Design the shaft that joins a handwheel on a press's front panel to a bevel box behind it; the operator turns it to set tablet thickness, with up to 10 N m. The datum is the outer face of the panel's bronze bush, which is 26 mm long with a 12 mm bore. Behind it, the box's hollow input shaft has a 15.9 mm bore from 55 to 125 mm, with a 5 mm cross-pin hole at 62 mm. In front, the handwheel sits on the bush. Its bore is 12 mm with a 4 mm keyway, 21.3 mm deep, then 10.2 mm through to 24 mm. An M10 knob, threaded 18 mm deep, must clamp the wheel against the bush to lock the setting. The front panel gets wiped down. Forty are made each year.

Ground 15.875 mm stainless bar already fits the bevel box's bore, so only the front end needs turning. Grade 303 machines easily and stands wiping.

The bar keeps its full size up to 26 mm behind the datum. The shoulder there bears on the back of the bush, so the knob pulls shaft and wheel together with the bush between them. The 11.96 mm journal runs through bush and wheel, and ends at 21.0 mm. The wheel's bore is 21.3 mm deep, and this 0.3 mm of float makes sure that the knob presses the wheel on the bush and not on the shaft's step.

An M10 thread from 26 to 38 mm follows a run-out groove. A 16 mm key seat drives the wheel, and a 5 mm cross hole takes the box's pin. At 10 N m the section at the key seat, taken as a plain 9.5 mm bar, sees about 59 MPa in shear.

The part in OpenSCAD (millimetres):

```openscad
// Short thickness shaft.

$fn = 96;

HALF_D = 450;
BOX_OUT = 332;
BUSH_Y = -HALF_D - 8;
SHAFT_D = 15.875;
PIN_D = 5;
KNOB_THREAD = [26, 38];
HUB_DEEP = 21.3;  // a handwheel's seat
HUB_FLOAT = 0.3;  // the float in which its knob clamps it
BEVEL = 56;
BEVEL_PIN = BEVEL / 2 + 8;
THICK_Y = BOX_OUT + BEVEL / 2;

// A shaft along z from start, through steps [diameter, end], with chamfered ends.
module stepped(start, steps, edge = 0.5) {
    n = len(steps);
    profile = [
        for (i = [0 : n - 1])
            each [
                [steps[i][0] / 2, i == 0 ? start : steps[i - 1][1]],
                [steps[i][0] / 2, steps[i][1]]
            ]
    ];
    r0 = steps[0][0] / 2;
    r1 = steps[n - 1][0] / 2;
    z = steps[n - 1][1];
    rotate_extrude()
        polygon(concat(
            [[0, start], [r0 - edge, start], [r0, start + edge]],
            [for (i = [1 : 2 * n - 2]) profile[i]],
            [[r1, z - edge], [r1 - edge, z], [0, z]]
        ));
}

// The step of a thread's run-out groove, DIN 76.
function relief(d, pitch, end) = [d - 1.5 * pitch, end];

module cross_hole(d, z, reach = 60) {
    translate([0, 0, z])
        rotate([0, 90, 0])
            cylinder(d = d, h = 2 * reach, center = true);
}

KEY_12 = [4, 4, 2.5];  // DIN 6885: width, height, depth

// The seat of a parallel key on the +x side of a shaft.
module key_shape(d, key, middle, length) {
    width = key[0];
    height = key[1];
    depth = key[2];
    translate([d / 2 - depth, 0, middle])
        hull()
            for (side = [-1, 1])
                translate([0, 0, side * (length - width) / 2])
                    rotate([0, 90, 0])
                        cylinder(d = width, h = height);
}

end_y = -BOX_OUT - 2;
pin_y = -THICK_Y - BEVEL_PIN;

difference() {
    stepped(
        BUSH_Y - end_y,
        [
            [SHAFT_D, -26],
            [11.96, HUB_DEEP - HUB_FLOAT],
            relief(10, 1.5, KNOB_THREAD[0]),
            [10, KNOB_THREAD[1]]
        ],
        edge = 1
    );
    key_shape(12, KEY_12, 12, 16);
    cross_hole(PIN_D, BUSH_Y - pin_y);
}
```
